A tilting rotary table for milling machines hangs its head on two trunnions. We need the disc that locks the left one, 300 a year.

Measure from the outer face of the base's cheek. The trunnion turns in a 64 mm bore there, and its end stops 4 mm inside the face. Two 6 mm pins, opposite each other at 22 mm radius, stand out of it to 4 mm beyond the face. The cheek's top is rounded to 75 mm radius about the same axis.

An M10 lock screw with a 16 mm collar goes through the disc into the trunnion. It reaches 28 mm past its collar and needs 15 mm of thread there. At 9.8 N m it pulls 9.8 / (0.2 × 0.010) = 4.9 kN.

The disc squeezes the cheek against the head, turns with the trunnion and slides free when the screw is eased. Expect coolant and chips.

The disc must press on the cheek alone and pass its friction to the trunnion. It is turned from C45 and drilled.

At 146 mm across it stays 2 mm inside the cheek's rounded edge. The screw pulls at its middle, so the plate dishes slightly, its rim lifts and it rubs near the edge of the bore, at a radius of about 33 mm. That holds 4.9 kN × 0.12 × 0.033 m = 19 N m on this face, or 19 / 0.044 = 0.4 kN on each pin.

The 8 mm plate leaves the screw 28 − 8 − 4 = 16 mm of thread in the trunnion. A 63.8 mm spigot enters the bore by 3 mm and stops 1 mm short of the trunnion. If it touched, the screw would clamp the trunnion and not the cheek.

The spigot also gives depth for the pin holes. They are 8 mm deep and blind, with 3 mm of steel left in front, so coolant can't enter through them. At 6.03 mm they let the disc slide on its pins.

The part in FreeCAD (millimetres):

```python
"""Lock disc. The lock screw draws it against the cheek; two pins tie it to the trunnion."""

import FreeCAD as App
import Part
from FreeCAD import Vector

SLIP = 0.03
TRUNNION_D = 64
DISC_D, DISC_T, DISC_BORE = 146, 8, 10.5

DISC_PIN = [(0, 22), (0, -22)]


def chamfer_rim(shape, z, size):
    """Chamfer the circular edge at height z."""
    rim = [e for e in shape.Edges if abs(e.CenterOfMass.z - z) < 1e-6]
    return shape.makeChamfer(size, rim)


plate = chamfer_rim(Part.makeCylinder(DISC_D / 2, DISC_T), DISC_T, 2)
spigot = chamfer_rim(Part.makeCylinder((TRUNNION_D - 0.2) / 2, 3, Vector(0, 0, -3)), -3, 0.5)
disc = plate.fuse(spigot).removeSplitter()

bore = Part.makeCylinder(DISC_BORE / 2, DISC_T + 5, Vector(0, 0, -4))
pins = [Part.makeCylinder((6 + SLIP) / 2, 8 + 1, Vector(x, y, -4)) for x, y in DISC_PIN]
for tool in [bore] + pins:
    disc = disc.cut(tool)

result = disc
Part.show(result)
```
